When a delivery robot's door is pushed too far open, a slotted steel stay stops it. The stay slides round a fixed point under the cabinet's roof, and this part holds that point at the right height.

- Roof: 6 mm aluminium plate with a 6.6 mm hole, screwed from above.
- Below: a nylon washer, 20 mm across, whose upper face lies 26.25 mm under the roof. Under it come the stay, more washers and a collar with a 6.6 mm bore, all held by one screw from below.
- The stay's middle is 3.5 mm under the washer's upper face, and it pulls sideways with up to 730 N.
- The washer must lie flat and be backed nearly to its rim, or the door's friction will vary.
- Goods pass close by, so no sharp edges.
- 150 a year.

730 N acting 30 mm under the roof makes 22 N m at the joint. A post 20 mm thick stands on a radius of 9.5 mm inside its chamfer, so the upper screw must clamp with at least 2.3 kN to keep it from tipping. To keep it from sliding under 730 N, with a friction of 0.15 between post and roof, takes 4.9 kN. An M6 tightened to 10 N m gives about 8 kN, enough for both. The same diameter backs the nylon washer to within 0.5 mm of its rim.

I face a piece of 20 mm aluminium bar to 26.25 mm and break both rims with 0.5 mm chamfers. Both ends are tapped M6, 12 mm deep, in line with the 6.6 mm holes. The tap drills meet in the middle and leave a little over 2 mm without thread, so the two screws can't touch as long as each stays within its own thread.

Both ends are the same, and it can't be fitted upside down.

The model, in CadQuery:

```python
"""Stay post. Its lower end, on the nylon washer, is at z = 0; its upper end meets the roof."""

import cadquery as cq

OPENING_Z = (476, 1059)
SHEET_T = 3  # tray, stays, brackets, door frame and striker
PLATE_T = 6  # deck, roof and arch brackets
CORE = {3: 2.5, 4: 3.3, 5: 4.2, 6: 5, 8: 6.8}  # tap drills; a tapped hole is drawn at its major diameter
DECK_Z, ROOF_Z = OPENING_Z[0] - PLATE_T, OPENING_Z[1]  # undersides
SILL_Z = DECK_Z + PLATE_T
LUG = (40, 25, 12)
HINGE_SCREW_Z = 36
HINGE_Z = (SILL_Z + 1, ROOF_Z - 1.5)  # on the lower bush's flange, and 0.5 under the upper one
COLLAR_H = 3.5
LUG_Z = HINGE_Z[1] - HINGE_SCREW_Z  # its middle
COLLAR_Z = LUG_Z + LUG[2] / 2
STAY_WASHER = (20, 10.5, 2)
FRICTION_Z = COLLAR_Z + (COLLAR_H + SHEET_T) / 2 + STAY_WASHER[2]  # under the post: nylon, stay, nylon, steel and wave washer
STAY_POST_D = 20
STAY_POST_L = ROOF_Z - FRICTION_Z
STAY_POST_THREAD_L = 12


def blind_thread(body, end, d, depth):
    """A tapped hole with the drilled core that runs on beyond it."""
    return (
        body.faces(end).workplane().hole(d, depth)
        .faces(end).workplane().hole(CORE[d], depth + d * 0.7)
    )


d = STAY_POST_D
length = STAY_POST_L
thread_length = STAY_POST_THREAD_L
thread = 6

spacer = cq.Workplane("XY").circle(d / 2).extrude(length).edges("%CIRCLE").chamfer(0.5)
spacer = blind_thread(spacer, "<Z", thread, thread_length)
spacer = blind_thread(spacer, ">Z", thread, thread_length)

result = spacer
```
